Each end of a servo motor's stator has two rings of taped coil groups, one inside the other and belonging to different phases. This part keeps them apart. Two per motor, 3,000 a year.

Datum: end face of the stator stack, z away from it, on the shaft axis; mm.

- Outer ring of coils: inside diameter 107.3 over its tape.
- Inner ring of coils: outside diameter 106.7 over its tape, drawn in after this part is in place.
- Both rings reach from z 10 to z 40, and their edges are rounded to a radius of 3.
- Voltage between phases: 460 V class inverter.
- 180 °C insulation system, laced and then varnished.
- It must go in by hand from the end, without forcing the coils.

The room between the coil rings is (107.3 − 106.7) / 2 = 0.3 mm, so only a thin sheet fits. I use 0.25 mm aramid-polyester-aramid laminate. Its PET core carries the voltage, and its aramid faces stand up to the wires and soak up varnish.

A strip is die-cut and rolled hot into a hoop of 106.8 mm inside diameter, so it already lies against the outer coils when the inner ones are drawn in. The hoop is left open by 1°, a gap of about 0.9 mm. The fitter can close it slightly, slip it in from the end and let it spring out. The tape on both coil rings still covers that gap.

It is 24 mm wide, from z 13 to z 37. That is the part where the coil rings face each other closely; beyond it their rounded edges draw apart, and a wider strip would stand there unsupported.

The model, in build123d:

```python
"""Phase separator. Its z = 0 is the strip's edge nearer the stator stack, 13 mm from the stack's end face."""

from build123d import *

FILM_T = 0.25
FILM_PLAY = 0.05
KNUCKLE_TO = 10
COIL_END = 40
COIL_END_BORE = 89
COIL_END_D = 125
COIL_R = 3
TIER_D = (COIL_END_BORE + COIL_END_D) / 2
SEPARATOR_D, SEPARATOR_W, SEPARATOR_ARC = TIER_D - FILM_T + FILM_PLAY, COIL_END - KNUCKLE_TO - 2 * COIL_R, 359


def section(points, rounded=(), radius=0):
    """The half section through these points (diameter, z), with the corners of those numbers rounded."""
    with BuildSketch(Plane.XZ) as sketch:
        Polygon(*[(d / 2, z) for d, z in points], align=None)
        if rounded:
            fillet([sketch.vertices().sort_by_distance((points[k][0] / 2, points[k][1], 0))[0] for k in rounded], radius)
    return sketch.sketch


outside = SEPARATOR_D + 2 * FILM_T
with BuildPart() as strip:
    revolve(section([(SEPARATOR_D, 0), (outside, 0), (outside, SEPARATOR_W), (SEPARATOR_D, SEPARATOR_W)]), Axis.Z, SEPARATOR_ARC)

result = strip.part
```
